A pool cleaner needs a hinged top over its dirt basket, tinted but see-through; 20,000 a year, in sun and chlorinated water. With x rearward from the robot's middle and z up from the floor, it turns more than 100° on two 4 mm pins at x −76, z 224, each 16 long in a 16 mm wide well at y ±56 whose rear wall, at x −55, can stop it. A fin in the middle of each well carries the pin, and with its cover takes up 7.8 mm of the width there. It closes on a seam that falls from (−51, 202.7) to (195, 177.5), about 300 wide, and clears a pump outlet of 66.5 diameter at x −39, which rises through a tower 218 high. At the rear it must hold on a barb 14 wide at z 161, 1.9 proud of the shell, and open by finger. It also keeps down the basket's ears (x 77 to 87, y ±109 to 113, top z 199.5) and carries a liner on four 2.2 mm screws at x 52 and 112, y ±70.

The lid must be clear and also spring over a barb at every opening, so I mould it in smoked polycarbonate, 2.5 mm thick. The catch is a tab 48 wide and 1.6 thick, in one piece with the lid. It bends 1.2 mm over about 16 mm, a strain of 1.5 × 1.6 × 1.2 / 16² = 1.1%. This strain pulls just where the tab's inner face meets the lid's underside, and polycarbonate would crack from a sharp corner there. So that corner has a radius of 0.8 mm, half the tab's thickness. The round takes up 0.6 mm of the 0.7 mm between tab and shell, so the lid still closes on its seam.

Two arms, each 3.2 thick, straddle the middle of each hinge well. Their tails land flat on the well's rear wall at 108°, so the open lid leans past upright and stays there. A collar closes the lid around the pump outlet. Two ribs end 0.1 mm above the basket's ears.

The liner's screws get pilots of 1.9 mm, because polycarbonate cracks under lasting hoop stress. The sprue enters near the middle of the top and is drilled off, which leaves a 5 mm dimple. Slides form the pin holes and the catch's window.

The model, in build123d:

```python
"""Lid."""

from functools import cache
from math import acos, atan2, degrees, hypot, radians, sin, sqrt, tan
from build123d import *

CUT = Mode.SUBTRACT
KEEP = Mode.INTERSECT
SIDES = (-1, 1)
WALL = 2.5
DRAFT = 1.0
FINE_DRAFT = 0.6
FAR = 400  # beyond every piece
DIMPLE_DEPTH = 0.3
LID_PILOT = 1.9  # wider in the lid, since polycarbonate cracks under a lasting hoop stress
BOSS = {2.2: 5.0, 2.9: 6.4, 3.5: 7.4, 4.2: 8.4}
CREASE = ((-181.7, 225.5), (209.5, 111.3))
DECK = ((-156.5, 234.2), (195, 196.8))
SIDE_Y, SIDE_Z, SIDE_LEAN = 158, 150, 10  # half width of the upper shells at that height, and their lean
CROWN_X, CROWN_STEP = -171, 15.1  # the top's height on the centre line, and its drop to the side, at even steps from there
CROWN_Z = (237.5, 233.5, 231.2, 230.8, 230.7, 230.6, 230.3, 229.8, 228.9, 228, 227.1, 226.3, 225.5,
           224.7, 223.9, 223, 222.1, 221, 219.7, 218.2, 216.2, 213.5, 210, 205.4, 199.3, 191.5)
CROWN_DROP = (3.5, 2.2, 1.8, 2.8, 4, 5, 5.8, 6.5, 7, 7.6, 8.1, 8.6, 9.1, 9.6, 10.1, 10.7, 11.2, 11.7, 12.1, 12.4, 12.3, 11.5, 10, 7.5, 4.3, 1.5)
TOP_ROUND = 4
LID_EDGE = ((-65.5, 230), (-51, 202.7))
LID_SEAM = ((-51, 202.7), (195, 177.5))
LID_CORNER_R = 16
LID_GAP = 0.8
LID_GATE_X, LID_GATE_D = 44, 5
HINGE_X = -76
HINGE_Z = 224
HINGE_Y = 56
HINGE_W = 16
HINGE_PIN_D = 4
LID_OPEN = 108
HINGE_WELL_X = (-108.5, -55)
CATCH_Z = 161
TAB_W = 48
TAB_T = 1.6
TAB_GAP = 0.7
TAB_ROOT_R = 0.8  # half the tab's thickness, since polycarbonate cracks from sharp corners
TAB_TIP = (209.4, 151.1)
LINER_X = (34, 146)
LINER_SCREWS = [(x, s * 70, z) for x, z in ((52, 212.5), (112, 207.5)) for s in SIDES]
PUMP_X = -39
PUMP_BORE = 62
TOWER_TOP = 218
OUTLET_D = PUMP_BORE + 5.2
BASKET_W = 224
EAR_TOP = 199.5
HOLD_DOWN_X = 83


def outline(points):
    """A flat face through (u, v) corners; a third number rounds that corner."""
    spots, edges = [], []
    for k, (u, v, *r) in enumerate(points):
        here = Vector(u, v)
        if not r or not r[0]:
            spots.append([here])
            continue
        a, b = ((Vector(*points[j % len(points)][:2]) - here).normalized() for j in (k - 1, k + 1))
        half = acos(a.dot(b)) / 2
        spots.append([here + a * (r[0] / tan(half)), here + (a + b).normalized() * (r[0] / sin(half) - r[0]), here + b * (r[0] / tan(half))])
    for spot, following in zip(spots, spots[1:] + spots[:1]):
        if len(spot) == 3:
            edges.append(Edge.make_three_point_arc(*spot))
        edges.append(Edge.make_line(spot[-1], following[0]))
    face = Face(Wire(edges))
    return face if face.normal_at().Z > 0 else -face


def across(points, y0=-FAR, y1=FAR):
    """An outline in (x, z), drawn across from y0 to y1."""
    return Solid.extrude(Plane.XZ.offset(-y0) * outline(points), (0, y1 - y0, 0))


def block(x0, x1, y0, y1, z0, z1):
    return Solid.make_box(abs(x1 - x0), abs(y1 - y0), abs(z1 - z0), Plane((min(x0, x1), min(y0, y1), min(z0, z1))))


def turned(*points):
    """An outline in (r, z), revolved about z."""
    return Solid.revolve(Plane.XZ * outline(points), 360, Axis.Z)


def peg(d, z0, z1, draft=FINE_DRAFT):
    """A round post or hole, d across at z0, that narrows toward z1 by the draft."""
    return turned((0, z0), (d / 2, z0), (d / 2 - abs(z1 - z0) * tan(radians(draft)), z1), (0, z1))


def rod(d, z0, z1):
    return peg(d, z0, z1, 0)


def dimple(d):
    """What a drill leaves where it trims a sprue off below a face; z = 0 on the face, and points out of it."""
    return turned((0, 1), (d / 2, 1), (d / 2, -DIMPLE_DEPTH), (0, -DIMPLE_DEPTH - d / 2 / tan(radians(59))))


def drafted(shape, z0, z1, draft):
    """shape(more) is an outline that is symmetric about x, so much wider; it is shape(0) at z0 and narrows toward z1 by the draft."""
    tall = abs(z1 - z0)
    wide, narrow = (z0, z1) if draft >= 0 else (z1, z0)
    face = shape(max(-tall * tan(radians(draft)), 0))
    solid = Solid.extrude_taper(face, (0, 0, tall), abs(draft)) if draft else Solid.extrude(face, (0, 0, tall))
    return Pos(0, 0, wide) * Rot(180 * (narrow < wide), 0, 0) * solid


def pad(length, width, r, z0, z1, draft=DRAFT):
    """A rounded rectangle, of that size at z0, that narrows toward z1 by the draft."""
    return drafted(lambda more: outline([(i * (length / 2 + more), j * (width / 2 + more), r and r + more) for i, j in ((1, 1), (-1, 1), (-1, -1), (1, -1))]),
                   z0, z1, draft)


def rib(a, b, z0, z1, t=1.8):
    """A drafted blade from a to b in plan, t thick at its root z0."""
    middle, angle = ((a[0] + b[0]) / 2, (a[1] + b[1]) / 2), degrees(atan2(b[1] - a[1], b[0] - a[0]))
    return Pos(*middle) * Rot(0, 0, angle) * pad(hypot(b[0] - a[0], b[1] - a[1]), t, 0, z0, z1, FINE_DRAFT)


def height(line, x):
    (x0, z0), (x1, z1) = line
    return z0 + (z1 - z0) * (x - x0) / (x1 - x0)


def shifted(line, by):
    """A line in (x, z), moved square to itself; upward if it runs toward +x."""
    (x0, z0), (x1, z1) = line
    k = by / hypot(x1 - x0, z1 - z0)
    return [(x - k * (z1 - z0), z + k * (x1 - x0)) for x, z in line]


def meet(a, b):
    """Where two lines in (x, z) cross."""
    rate = (height(a, 1) - height(a, 0)) - (height(b, 1) - height(b, 0))
    x = (height(b, 0) - height(a, 0)) / rate
    return x, height(a, x)


def ring(front, rear, half, corner, bow, inset=(0, 0, 0)):
    """A closed outline in a sloping plane: bowed ends, round corners, straight sides. half, corner, bow: at the front and the rear; inset: front, sides, rear."""
    along = Vector(rear[0] - front[0], 0, rear[1] - front[1])
    plane = Plane((front[0], 0, front[1]), x_dir=along, z_dir=along.cross(Vector(0, 1, 0)))
    slope, ends = (half[1] - half[0]) / along.length, []
    for way, tip, r, big in ((1, inset[0], corner[0] - inset[1], bow[0]), (-1, along.length - inset[2], corner[1] - inset[1], bow[1])):
        hub, level = tip + way * big, half[0] - inset[1] - r * hypot(1, slope)
        a, b, c = 1 + slope ** 2, level * slope - hub, hub ** 2 + level ** 2 - (big - r) ** 2
        u = (-b - way * sqrt(b * b - a * c)) / a
        centre, out = Vector(u, level + slope * u), Vector(-slope, 1).normalized()
        ray = (centre - Vector(hub, 0)).normalized()
        ends.append((Vector(tip, 0), centre + ray * r, centre + (ray + out).normalized() * r, centre + out * r))
    (f0, f1, f2, f3), (r0, r1, r2, r3) = ends
    arc, line = Edge.make_three_point_arc, Edge.make_line

    def m(p):
        return Vector(p.X, -p.Y)
    return plane * Wire([arc(m(f1), f0, f1), arc(f1, f2, f3), line(f3, r3), arc(r3, r2, r1), arc(r1, r0, m(r1)),
                         arc(m(r1), m(r2), m(r3)), line(m(r3), m(f3)), arc(m(f3), m(f2), m(f1))])


def ruled(*rings):
    return Solid.make_loft(list(rings), ruled=True)


def one(shape):
    """The largest solid of a result."""
    return max(shape.solids(), key=lambda s: s.volume)


def side_y(z):
    return SIDE_Y - (z - SIDE_Z) * tan(radians(SIDE_LEAN))


@cache
def sky(t):
    """All that lies over the cambered top."""
    half, shares = side_y(DECK[0][1]) + 2, [k / 5 for k in range(-6, 7)]
    net = [[(CROWN_X + k * CROWN_STEP, f * half, top - t - drop * (0.6 * f ** 2 + 0.4 * f ** 4)) for f in shares] for k,
           (top, drop) in enumerate(zip(CROWN_Z, CROWN_DROP))]
    return Solid.extrude(Face.make_surface_from_array_of_points(net, tol=0.05, min_deg=3), (0, 0, 80))


@cache
def skin(t):
    """The lid and the shells around it as one body: leaning sides, a facet at the front and the cambered top."""
    rings = []
    for f, corner, bow, facet in ((-0.2, (28, 49), (400, 900), 1.7), (1.3, (42, 47), (400, 900), 2.8)):
        front, rear = [tuple(a + f * (b - a) for a, b in zip(p, q)) for p, q in zip(CREASE, DECK)]
        rings.append(ring(front, rear, (side_y(front[1]), side_y(rear[1])), corner, bow, (facet * t, 1.015 * t, 1.03 * t)))
    body = one(ruled(*rings).cut(sky(t)))
    return body.fillet(TOP_ROUND - t, body.faces().sort_by_distance((0, 0, FAR))[0].edges()) if t <= WALL else body


def lid_room(front, seam):
    """All that lies behind the lid's front edge and above its seam, each moved by so much toward the lid."""
    edge, low = shifted(LID_EDGE, front), shifted(LID_SEAM, seam)
    return across([(-80, height(edge, -80)), (*meet(edge, low), LID_CORNER_R - seam), (FAR, height(low, FAR)), (FAR, height(edge, -80))])


ARM_T, ARM_YS = 3.2, [s * HINGE_Y + e * (HINGE_W / 2 - 2) for s in SIDES for e in SIDES]
ARM_TAIL = ((HINGE_X - 30.8, HINGE_Z - 5), (HINGE_X, HINGE_Z + 4))  # the upper edge of an arm's tail


def rear_x(z):
    """The rear face on the centre line."""
    return CREASE[1][0] + (z - CREASE[1][1]) * (DECK[1][0] - CREASE[1][0]) / (DECK[1][1] - CREASE[1][1])


LID_FOOT = shifted(LID_SEAM, 0.05)  # the lid's underside


def tab_back():
    """The inner face of the lid's tab in the side view, from its round under the lid down to its tip."""
    root = meet(LID_FOOT, [(rear_x(z) + TAB_GAP, z) for z in (177, 158)])
    return [(*root, TAB_ROOT_R), (rear_x(158) + TAB_GAP, 158, 14), (TAB_TIP[0] - 1.3, 150.1)]


CATCH_WINDOW = (-8, 8, CATCH_Z - 0.3, CATCH_Z + 5.5)
LID_GATE = Pos(LID_GATE_X, 0, 223.7)

with BuildPart() as lid:
    add(skin(0))
    add(skin(WALL), mode=CUT)
    add(Pos(PUMP_X, 0) * peg(OUTLET_D + 5.8, TOWER_TOP + 0.4, 240, -FINE_DRAFT) & skin(WALL / 2))  # a collar that closes the lid against the pump's tower
    add(lid_room(LID_GAP, 0.05), mode=KEEP)
    add(Pos(PUMP_X, 0) * peg(OUTLET_D + 1.8, TOWER_TOP, 240), mode=CUT)
    # The finger tab, which springs over the rear shell's barb
    out = TAB_GAP + TAB_T
    face = [(TAB_TIP[0], TAB_TIP[1] - 0.9), (TAB_TIP[0], TAB_TIP[1] + 0.9), (rear_x(158.5) + out, 158.5, 12),
            (rear_x(181) + out, 181), (rear_x(195) - 0.6, 195), (rear_x(181) - 1.2, 181), (tab_back()[0][0] - 1.9, height(LID_FOOT, tab_back()[0][0] - 1.9))]
    add(across(tab_back() + face) & pad(2 * FAR, TAB_W, 0, 149, 196, 3))
    add(block(190, FAR, *CATCH_WINDOW), mode=CUT)
    # Two arms for each hinge pin. The open lid turns their tails flat onto the wells' rear walls
    stop = [Vector(HINGE_WELL_X[1] - HINGE_X, -depth).rotate(Axis.Z, -LID_OPEN) + (HINGE_X, HINGE_Z) for depth in (23.5, 18)]
    arm = across([*ARM_TAIL, (HINGE_X + 8, 232), (LINER_X[0] - 4, 232), (LINER_X[0] - 4, 217.5), (-6, 217.5),
                  (-6, 211, 4), (-53, 213), (HINGE_X - 4, HINGE_Z - 16.5), *[(p.X, p.Y) for p in stop[::-1]]]) & skin(0.3)
    add([rib((-120, y), (LINER_X[0], y), 231, 205, ARM_T) & arm for y in ARM_YS])
    add(Plane.XZ * Pos(HINGE_X, HINGE_Z) * rod(HINGE_PIN_D + 0.25, -80, 80), mode=CUT)
    for x, y, z in LINER_SCREWS:
        add(Pos(x, y) * peg(BOSS[2.2], z, 230, -FINE_DRAFT) & skin(WALL / 2))
        add(Pos(x, y) * rod(LID_PILOT, z, z + 6), mode=CUT)
    # Ribs over the basket's ears keep its rim on the ledge
    add([rib((HOLD_DOWN_X, s * (BASKET_W / 2 - 6)), (HOLD_DOWN_X, s * (BASKET_W / 2 + 6)), 225, EAR_TOP + 0.1, 2.2) & skin(WALL / 2) for s in SIDES])
    with Locations(LID_GATE):  # the mark of the sprue, with a lens under it that spreads the melt
        add(turned((0, -1.2), (7, -1.2), (7, -2.2), (2.5, -4.2), (0, -4.2)))
        add(dimple(LID_GATE_D), mode=CUT)

result = lid.part
```
